A child switches this toy drone on and off through the back of its olive shell. On the button's axis, with heights from the floor, the shell's surface is at 29.4 and its guide bore runs down to 25.4, where it is 6.34 mm across; it narrows upward by 1° a side. Two opposite slots at the bore's foot, one fore and one aft, 1.64 mm wide, have roofs at 27.1. Below stands a push switch with a 2.2 mm plunger, top at 23.9, which moves 0.25 mm at 1.6 N. A thumb may press with 30 N, and the switch must not take that. The part has to stay in when the drone is upside down, and show what it is for. Yearly need: 100,000.

The switch needs 1.6 N and a thumb may give 30 N, so the top lies flush at 29.4. After 0.25 mm of travel the thumb rests on the shell.

It is a small PP cap, moulded in the shell's colour, 6.1 mm across at the foot and drafted 1° to match the bore, with 0.12 mm of play a side. The wall is 0.75 mm and the top 0.9. A 1.8 mm stem hangs from the middle and ends at 23.9, just on the plunger.

Two ears, 1.4 mm wide and 7.9 mm over their ends, run in the slots. They stop the button from turning and from falling out. Their tops are at 26.6, which leaves 0.5 mm under the slots' roofs, so the shell never holds the switch down. A power symbol is engraved 0.25 mm deep.

CAD program (CadQuery, mm):

```python
"""Power button."""

import math
import cadquery as cq

WALL = 0.75
DECK_WALL = 0.9
DRAFT = 1
SLOPE = math.tan(math.radians(DRAFT))
LINE_W, LINE_DEPTH = 0.45, 0.25
BUTTON_D = 6.1
BUTTON_TOP = 29.4
EAR_TOP = 26.6
EAR_W = 1.4
EAR_T = 0.9
STEM_D = 1.8
SYMBOL_R, SYMBOL_GAP = 2, 1.6
BOARD_Z = 20.6
BOARD_T = 0.8
BOARD_TOP = BOARD_Z + BOARD_T
SWITCH_H = 2.5


def cone(radius, z, to, lean=SLOPE):
    """A drafted round body that has this radius at z and grows by lean toward the height to."""
    return (
        cq.Workplane("XZ")
        .polyline([(0, z), (radius, z), (radius + lean * abs(to - z), to), (0, to)])
        .close()
        .revolve(360, (0, 0, 0), (0, 1, 0))
    )


foot, stem_end = EAR_TOP - EAR_T, BOARD_TOP + SWITCH_H
ears = cq.Workplane("XY", origin=(0, 0, foot)).box(
    BUTTON_D + 2 * DECK_WALL, EAR_W, EAR_T, centered=(True, True, False)
)
button = (
    cone(BUTTON_D / 2, foot, BUTTON_TOP, -SLOPE)
    .faces(">Z")
    .edges()
    .fillet(0.2)
    .union(ears)
    .cut(cone(BUTTON_D / 2 - WALL, foot, BUTTON_TOP - DECK_WALL, -SLOPE))
    .union(cone(STEM_D / 2, stem_end, BUTTON_TOP - DECK_WALL))
)

# the power symbol: a ring, open aft, and a bar
groove = cq.Workplane("XY", origin=(0, 0, BUTTON_TOP - LINE_DEPTH))
symbol = (
    groove.circle(SYMBOL_R + LINE_W / 2)
    .circle(SYMBOL_R - LINE_W / 2)
    .extrude(LINE_DEPTH)
    .cut(groove.box(BUTTON_D, SYMBOL_GAP, LINE_DEPTH, centered=(False, True, False)))
    .union(groove.box(SYMBOL_R + LINE_W / 2, LINE_W, LINE_DEPTH, centered=(False, True, False)))
)

result = button.cut(symbol)
```
